Aiming drives in a ball launcher each turn a large steel sector through a small gear on a worm gearmotor. Design that small gear.
- Sector: module 1.5, 20° pressure angle, equal to a 140-tooth wheel, 5 mm thick. Shaft centres are 120 mm apart.
- Motor shaft: 6 mm with a flat, 14 mm long from the gearbox face.
- The sector lies 13 to 18 mm from that face. A 2 mm mounting sheet covers the face.
- Torque: 0.5 N m rated, 1 N m at peak, in both directions, with frequent short moves.
- Dusty air, little grease, and the gear must come off with a hex key.
- 600 a year.

Centres of 120 mm at module 1.5 leave 2 · 120/1.5 − 140 = 20 teeth, enough to avoid undercutting. I turn the blank from C360 brass and hob the teeth. Brass runs well on steel with little grease, and it wears before the larger sector does.

The peak tooth force is 1 N m / 15 mm = 67 N. Over 5 mm of contact that bends a tooth at about 67/(5 · 1.5 · 0.32) = 28 MPa. The face is 7 mm wide, so it covers the sector with 1 mm to spare on each side. Each tooth gap is cut 0.1 mm over its nominal width for backlash.

The sector lies near and beyond the shaft's end, so a 16 mm hub, 9 mm long, reaches back towards the motor. It starts 1 mm clear of the mounting sheet and gives 11 mm of grip on the shaft. An M3 set screw in the hub bears on the flat.

The part in FreeCAD (millimetres):

```python
"""Pinion. z = 0 is the hub's end, 3 mm from the gearbox face, and z runs away from the motor."""

import math
import FreeCAD as App
import Part
from FreeCAD import Vector


def sin(degrees):
    return math.sin(math.radians(degrees))


def cos(degrees):
    return math.cos(math.radians(degrees))


def polar(radius, degrees):
    return Vector(radius * cos(degrees), radius * sin(degrees), 0)


MODULE = 1.5
PINION_TEETH = 20
BACKLASH = 0.1
PINION_HUB_D = 16
PINION_HUB_H = 9
PINION_FACE = 7
PINION_SET_Z = 4.5
AIM_MOTOR = (46, 32, 25, 14.5, 24.4, 31, 6, 14, 5.5, 10, (33, 18), 3)


def chamfered(corners):
    """A lathe section (diameter, z) or (diameter, z, chamfer), with its chamfers worked out."""
    points = []
    for k, (d, z, *size) in enumerate(corners):
        if not size:
            points.append((d, z))
            continue
        for to_d, to_z, *_ in (corners[k - 1], corners[(k + 1) % len(corners)]):
            share = size[0] / math.hypot((to_d - d) / 2, to_z - z)
            points.append((d + (to_d - d) * share, z + (to_z - z) * share))
    return points


def turn(corners):
    """Revolves a lathe section about z."""
    points = [Vector(d / 2, 0, z) for d, z in chamfered(corners)]
    section = Part.Face(Part.makePolygon(points + points[:1]))
    return section.revolve(Vector(0, 0, 0), Vector(0, 0, 1), 360)


def spline(points):
    curve = Part.BSplineCurve()
    curve.interpolate(points)
    return curve.toShape()


def tooth_gap(teeth):
    """The involute gap that follows the tooth on +x."""
    pitch_r, involute = MODULE * teeth / 2, lambda a: math.tan(a) - a
    base_r, root_r, tip_r = pitch_r * cos(20), pitch_r - 1.25 * MODULE, pitch_r + MODULE + 0.2
    half = lambda r: math.degrees((math.pi * MODULE / 2 + BACKLASH) / (2 * pitch_r) - involute(math.radians(20)) + involute(math.acos(min(base_r / r, 1))))
    low = max(base_r, root_r)
    flank = lambda way: [polar(r, 180 / teeth + way * half(r)) for r in (low + (tip_r - low) * k / 4 for k in range(5))]
    first, second = flank(-1), flank(1)
    floor = [polar(root_r, 180 / teeth + way * half(root_r)) for way in (1, -1)]
    if low > root_r:
        floor = [second[0], *floor, first[0]]
    edges = [
        spline(first),
        Part.makeLine(first[-1], second[-1]),
        spline(second[::-1]),
        *Part.makePolygon(floor).Edges,
    ]
    return Part.Face(Part.Wire(edges))


PINION_SECTION = [
    (AIM_MOTOR[6], PINION_HUB_H + PINION_FACE, 0.3), (MODULE * (PINION_TEETH + 2), PINION_HUB_H + PINION_FACE, 0.5), (MODULE * (PINION_TEETH + 2), PINION_HUB_H, 0.5),
    (PINION_HUB_D, PINION_HUB_H), (PINION_HUB_D, 0, 0.5), (AIM_MOTOR[6], 0, 0.3),
]

# The seam of the turned faces lies in a tooth gap, so that no tooth is split
pinion = turn(PINION_SECTION).rotated(Vector(0, 0, 0), Vector(0, 0, 1), 180 + 180 / PINION_TEETH)

gap = tooth_gap(PINION_TEETH).translated(Vector(0, 0, PINION_HUB_H)).extrude(Vector(0, 0, PINION_FACE))
gaps = [gap.rotated(Vector(0, 0, 0), Vector(0, 0, 1), 360 / PINION_TEETH * k) for k in range(PINION_TEETH)]
pinion = pinion.cut(gaps)

pinion = pinion.cut(Part.makeCylinder(3 / 2, PINION_HUB_D, Vector(0, 0, PINION_SET_Z), Vector(1, 0, 0)))

result = pinion
Part.show(result)
```
